- End-of-stroke buffer for a gas-driven leg that can be fired in the air, with nothing to slow it.
- Sits round a 16.45 mm shaft, against the piston's head (z = 0), and travels with it.
- With the leg in, the face that it must strike is at z = 77.9 mm: a bronze bush, 16.5 mm bore and 21.2 mm outside.
- The leg must stop after 63 mm.
- A coil spring of 21.6 mm inside diameter surrounds it, and needs its inner end kept central.
- Energy: up to 3 J a blow, estimated.
- Must stay on the shaft without extra parts. Dry, lightly oiled; 24 a year.

The travel fixes the length: 77.9 - 63 = 14.9 mm. The material has to take the blow in that short space and return, so it is urethane (TPU) of 60 Shore D. At 24 a year it is turned from bar, with no mould.

The bore is 15.5 mm, so it is stretched nearly 1 mm onto the shaft and grips by itself. Stretching shortens it by about 0.3 mm, which adds as much to the travel. The outside is 20 mm free and about 20.8 once stretched. That leaves 0.4 mm a side to the spring: enough to centre it, with a little room to swell. The sleeve holds 1.87 cm³, so 3 J is 1.6 J/cm³, which is high; its life under repeated firing in the air has to be tested. Both ends have their edges broken by 0.3 mm.

The part in CadQuery (millimetres):

```python
"""Stop sleeve."""

import cadquery as cq

STROKE = 63
EDGE_BREAK = 0.3
PISTON_Z = 53  # the piston's inner end with the leg in; this and ROOF_Z are counted from the robot's centre
ROOF_Z = 149.5  # inside the cap
WEAR_GROOVE_W = 4.9
RING_GROOVE_W = 1.7
HEAD_LAND = 1
RING_GROOVE_Z = WEAR_GROOVE_W + 2 * HEAD_LAND
GUIDE_BOSS_H = 1.8  # inside the cap: it holds the bush and stiffens the roof
BUSH_FLANGE_T = 7.2
BUSH_Z = ROOF_Z - GUIDE_BOSS_H
HEAD_T = RING_GROOVE_Z + RING_GROOVE_W + HEAD_LAND
SLEEVE_D, SLEEVE_BORE = 20, 15.5  # before it is stretched on
SLEEVE_Z = PISTON_Z + HEAD_T
SLEEVE_L = BUSH_Z - BUSH_FLANGE_T - STROKE - SLEEVE_Z

sleeve = (
    cq.Workplane("XY")
    .circle(SLEEVE_D / 2)
    .circle(SLEEVE_BORE / 2)
    .extrude(SLEEVE_L)
    .edges("%CIRCLE")
    .chamfer(EDGE_BREAK)
)

result = sleeve
```
